- Lower and front wall of a small chamber in a control cabinet. The chamber holds an oil valve and its two hoses, and no oil may reach the electrics below.
- Datum: the upper front edge of the sloping desk. The desk is 2 mm sheet and rises 30° toward the back.
- The valve hangs square to the desk, 58 mm up the slope, with a body 50 mm in diameter. Its opening in the desk begins 28 mm up the slope.
- The cabinet's back has its inner face 185.5 mm behind the datum. The hoses leave through a window there, whose sill is 66.5 mm below the datum.
- Two upright side walls stand 72 mm apart.
- Below, the wiring plate reaches up to 78 mm under the datum.
- All neighbours are thin sheet steel.
- 200 a year.

No oil may get through this wall, so it is one strip with a single bend and no joint of its own. It is 1.5 mm DC01, 72 mm wide to fit between the side walls, and it is welded oil-tight along all its edges.

The front leg leaves the desk squarely, 24 mm up the slope. That is just outside the valve's opening, and it runs parallel to the valve's body with 7.5 mm between them. After about 90 mm the strip bends 60° and runs level to the cabinet's back. Its upper face meets the window's sill, so there is no lip to hold oil back from the window. Its underside stays 10 mm above the wiring plate.

The blank is a plain rectangle, laser-cut and bent once with an inside radius of 1.5 mm. It is then coated with the cabinet.

CAD program (CadQuery, mm):

```python
"""Pocket floor.

The origin is on the shop floor, below the left end of the cabinet's back, on its outer face; Z points up and Y to the rear.
The desk's upper front edge, the brief's datum, lies at y = -187, z = 708.
"""

import math
import cadquery as cq

SHEET = 1.5  # this strip and the cabinet
CABINET_D = 187
DESK_Z = 708
DESK_SLOPE = 30
DESK_T = 2
FEED_AT = (345, 58)
POCKET_HALF = 36
POCKET_FLOOR = (24, 640)

SLOPE = math.radians(DESK_SLOPE)
DESK_RISE = math.tan(SLOPE)


def pocket_line(along, z):
    """(y, z) of a wall that leaves the desk squarely, and runs level to the cabinet's back."""
    y = -CABINET_D + along * math.cos(SLOPE) + DESK_T * math.sin(SLOPE)
    top = DESK_Z + along * math.sin(SLOPE) - DESK_T * math.cos(SLOPE)
    return [(y, top), (y + (top - z) * DESK_RISE, z), (-SHEET, z)]


def pocket_wall(along, z):
    start, bend, end = pocket_line(along, z)
    inner_start = (start[0] + SHEET * math.cos(SLOPE), start[1] + SHEET * math.sin(SLOPE))
    inner_bend = (bend[0] + SHEET * math.tan((math.pi / 2 - SLOPE) / 2), z + SHEET)
    inner_end = (end[0], z + SHEET)
    return (
        cq.Workplane("YZ", origin=(FEED_AT[0] - POCKET_HALF, 0, 0))
        .polyline([start, bend, end, inner_end, inner_bend, inner_start])
        .close()
        .extrude(2 * POCKET_HALF)
        # the bend: inside radius, then outside
        .edges(cq.selectors.NearestToPointSelector((FEED_AT[0], *inner_bend)))
        .fillet(SHEET)
        .edges(cq.selectors.NearestToPointSelector((FEED_AT[0], *bend)))
        .fillet(2 * SHEET)
    )


result = pocket_wall(*POCKET_FLOOR)
```
